Design the rear end of the fence that keeps a tote on our robot. People also lift the robot by it, with 115 N upward near the outer edge, and may lean on it with 150 N, 52 mm above the belt.

Heights count from the belt's top, distances from the robot's turning centre, x across and y back. The tote reaches to y = 325. The belt's rail has a flange whose underside is at -8 mm and whose edge is at y = 228, with screw slots for M4 at y = 220 and x = -155, -60, 35 and 130. At the right, the fence's side wall ends in a flap whose outer face is at y = 352, with M4 threads at x = 196, 20 and 78 mm up; its top is at 100 mm. Nothing may reach outside a radius of 425 mm. Quantity: 1,500 a year.

One L-shaped sheet does both jobs: a shelf that hands can grip from below, and an upright wall behind the tote. It is 5052 aluminium, 3 mm thick, laser cut with a single bend, and powder coated.

The shelf is 325 mm long and lies under the rail's flange. When someone lifts with 115 N at y = 335, it bears up against the flange's edge, 107 mm away, and the section of 325 x 3 mm sees 25 MPa. Four press-in nuts at y = 220 take screws from above. They sit 8 mm inside that edge and share 115 x 107 / 8 = 1,540 N.

The wall stands at y = 352 to 355, so it lies flat on the side wall's flap, where two 4.5 mm holes join them. It ends at x = 214. That corner is 414.5 mm from the centre, inside the 425 mm allowed. Its top is level with the side wall, and the free end's corners are rounded by 12 mm.

The model, in CadQuery:

```python
"""Rear guard. Here z counts from the floor: the belt's top, from which the brief counts heights, is at z = 216."""

import cadquery as cq

PLATE, SHEET = 3, 2  # thick and thin aluminium sheet
BEND_R = {3: 4, 2: 2, 1.5: 1.5}  # inside radius by thickness
CLEAR = {3: 3.4, 4: 4.5, 5: 5.5, 6: 6.6}  # clearance holes
CLINCH = {3: (4.2, 6.3, 1.5), 4: (5.4, 7.9, 2), 5: (6.4, 8.7, 2)}  # shank, body, height
RAIL_Z1 = 211
FENCE_Y, FENCE_X0, FENCE_X1, FENCE_Z, FENCE_BEVEL, FENCE_CORNER_R = 355, -195, 249, 316, 34, 12
SHELF_X0, SHELF_X1, SHELF_Y = -175, 150, 211
SHELF_Z = RAIL_Z1 - 2 * PLATE  # the end guards are of thick sheet: hands lift the robot by them
SHELF_HOLES = [(x, 220) for x in (-155, -60, 35, 130)]
LAP_HOLES = [(196, 236), (196, 294)]


def wall_at(y):
    """The upright plane across y; its sketches read x and z, and it is extruded toward -y."""
    return cq.Workplane("XZ", origin=(0, y, 0))


BEVEL_X = FENCE_X1 - SHEET / 2 - FENCE_BEVEL

y, top, tangent = FENCE_Y - PLATE, SHELF_Z + PLATE, SHELF_Z + PLATE + BEND_R[PLATE]

shelf = (
    cq.Workplane("YZ", origin=(SHELF_X0, 0, 0))
    .moveTo(SHELF_Y, SHELF_Z)
    .lineTo(y - BEND_R[PLATE], SHELF_Z)
    .tangentArcPoint((FENCE_Y, tangent), relative=False)
    .lineTo(FENCE_Y, FENCE_Z)
    .lineTo(y, FENCE_Z)
    .lineTo(y, tangent)
    .tangentArcPoint((y - BEND_R[PLATE], top), relative=False)
    .lineTo(SHELF_Y, top)
    .close()
    .extrude(SHELF_X1 - SHELF_X0)
    .edges("|Z and <Y")
    .fillet(5)
)

plate = (
    wall_at(FENCE_Y)
    .moveTo(FENCE_X0, tangent)
    .rect(BEVEL_X - FENCE_X0, FENCE_Z - tangent, centered=False)
    .extrude(PLATE)
    .edges("|Y and <X")
    .fillet(FENCE_CORNER_R)
    .cut(wall_at(FENCE_Y).pushPoints(LAP_HOLES).circle(CLEAR[4] / 2).extrude(PLATE))
)

shelf_holes = (
    cq.Workplane("XY", origin=(0, 0, SHELF_Z))
    .pushPoints(SHELF_HOLES)
    .circle(CLINCH[4][0] / 2)
    .extrude(PLATE)
)

result = shelf.union(plate).cut(shelf_holes)
```
